A powered ankle brace pushes back on the wearer's shin through a band of 2 mm webbing. Design the cushion between the two.

- At mid-height the webbing's inner face has a flat about 38 mm wide in front. On each side a corner of about 40 mm radius turns through 65°, and then it runs straight back over the outside of the frame's ends, which are 4 mm thick.
- The front leans forward by 0.09 mm for each millimetre of height, as the shin does.
- The webbing is about 70 mm tall, from 275 to 344 mm above the ankle axis in front and about 10 mm higher at the sides, and its edges mustn't touch the skin.
- The centre of the push is 308 mm above the ankle axis. The ankle's peak torque is 110 N m, repeated at each step.
- It is worn over skin or thin clothing, with sweat, and must stay in place when the band is opened.
- Yearly need: 2.

The push is 110/0.308 = 357 N, on a bone with little flesh over it, so area counts most. I make the pad 90 mm tall in front and about 103 mm wide across its inner face. Only the 70 mm that the webbing backs press on the shin; the soft edges beyond it carry next to nothing. The mean pressure is then 357/(70 × 103), about 50 kPa. Comfort at that figure has to be tried on the wearer.

It is 8 mm foam sheet, cut flat and shaped hot. Shaped foam keeps its curve when the band is open, and at two a year a simple form is enough. A flat pad would wrinkle on its inner face when wrapped round the corners.

The outer face lies on the webbing in front, where it is bonded. Its 42 mm corners sit closer together than the webbing's, so that the pad passes inside the frame's ends, and the inner corners come out at 34 mm. The pad runs 15 mm past each corner. It stands about 9 to 12 mm beyond the webbing above and below, which keeps the woven edges off the skin.

CAD program (build123d, mm):

```python
"""Shin pad.

x points to the toes, y to the inner side of the leg, and z up from the ground; the ankle axis is at z = 100.
The BAND and TAB sizes are those of the frame's ends.
"""

import math
from bisect import bisect
from itertools import accumulate
from build123d import *

BAND_Y = 66
BAND_T = 4
TAB_X = 4
TAB_ANGLE = 25
STRAP_T = 2
SHIN_Z, SHIN_X, SHIN_LEAN, SHIN_R, SHIN_PAD_T = 410, 52, 0.09, 42, 8
SHIN_PAD_RIMS = ([(-90, 373), (0, 363), (90, 373), (180, 378)], [(-90, 465), (0, 453), (90, 465), (180, 470)])  # bearing, height


def polar(r, degrees, about=(0, 0)):
    return about[0] + r * math.cos(math.radians(degrees)), about[1] + r * math.sin(math.radians(degrees))


def rim(table, bearing):
    """Height of the pad's edge at a bearing, on a smooth closed curve through (bearing, height) pairs."""
    knots = [(a + turn, z) for turn in (-720, -360, 0, 360, 720) for a, z in table]
    k = bisect([a for a, _ in knots], bearing)
    (a0, z0), (a1, z1), (a2, z2), (a3, z3) = knots[k - 2:k + 2]
    t, h = (bearing - a1) / (a2 - a1), a2 - a1
    return (1 + 2 * t) * (1 - t) ** 2 * z1 + t * t * (3 - 2 * t) * z2 + h * t * (1 - t) * ((1 - t) * (z2 - z0) / (a2 - a0) - t * (z3 - z1) / (a3 - a1))


class Drape:
    """A form that a flat sheet can be wrapped on: cones joined by flats, anticlockwise.
    An arc is (x, y, r, from, to, dx, dy, dr): its circle at height z, its bearings, and what it gains a millimetre higher."""

    def __init__(self, z, centre, arcs, tails):
        self.z, self.centre, self.arcs, self.tails = z, centre, arcs, tails

    def spot(self, k, bearing, z, run=0):
        """Point and outward normal on arc k, or run mm further along the flat that leaves it."""
        x, y, r, _, _, dx, dy, dr = self.arcs[k]
        rise, (c, s) = z - self.z, polar(1, bearing)
        point = Vector(*polar(r + dr * rise, bearing, (x + dx * rise - s * run, y + dy * rise + c * run)), z)
        return point, Vector(c, s, -(dr + dx * c + dy * s)).normalized()

    def stations(self, step):
        """(arc, bearing, run) at even steps from end to end."""
        legs = [(0, self.arcs[0][3], 0, -self.tails[0], self.tails[0])]
        for k, (_, _, r, start, end, *_) in enumerate(self.arcs):
            last = k == len(self.arcs) - 1
            flat = self.tails[1] if last else (self.spot(k + 1, end, self.z)[0] - self.spot(k, end, self.z)[0]).length
            legs += [(k, start, end - start, 0, r * math.radians(end - start)), (k, end, 0, 0, flat)]
        ends = list(accumulate(leg[4] for leg in legs))
        count = round(ends[-1] / step)
        for i in range(count + 1):
            along = ends[-1] * i / count
            j = min(bisect(ends, along), len(legs) - 1)
            k, bearing, sweep, run, length = legs[j]
            done = along - ends[j] + length
            yield (k, bearing + sweep * done / length, 0) if sweep else (k, bearing, run + done)

    def sections(self, inner, outer, rims, beyond=(0, 0), step=7):
        """Cross sections of a sheet that lies from inner to outer off the form, between a lower and an upper rim."""
        for k, bearing, run in self.stations(step):
            plan = self.spot(k, bearing, self.z, run)[0]
            round_about = math.degrees(math.atan2(plan.Y - self.centre[1], plan.X - self.centre[0]))
            (low, normal), (high, _) = (self.spot(k, bearing, rim(table, round_about) + more, run) for table, more in zip(rims, (-beyond[0], beyond[1])))
            yield Face(Wire.make_polygon([low + normal * inner, low + normal * outer, high + normal * outer, high + normal * inner]))


def shin_corner(inset, side, behind=0, sweep=90 - TAB_ANGLE):
    """A leaning corner that runs from one of the frame's ends, or inset from it, to the front of the shin."""
    nx, ny = polar(1, TAB_ANGLE - 90)
    x = SHIN_X - STRAP_T - SHIN_R - behind
    y = (TAB_X * nx - BAND_Y * ny - inset - SHIN_R - x * nx) / ny
    dy = SHIN_LEAN * math.tan(math.radians(TAB_ANGLE))
    return (x, -side * y, SHIN_R, *sorted((0, side * sweep)), SHIN_LEAN, -side * dy, 0)


SHIN_PAD = Drape(SHIN_Z, (0, 0), [shin_corner(BAND_T, side, behind=STRAP_T) for side in (-1, 1)], (15, 15))

with BuildPart() as pad:
    loft(list(SHIN_PAD.sections(-SHIN_PAD_T, 0, SHIN_PAD_RIMS, step=8)))

result = pad.part
```
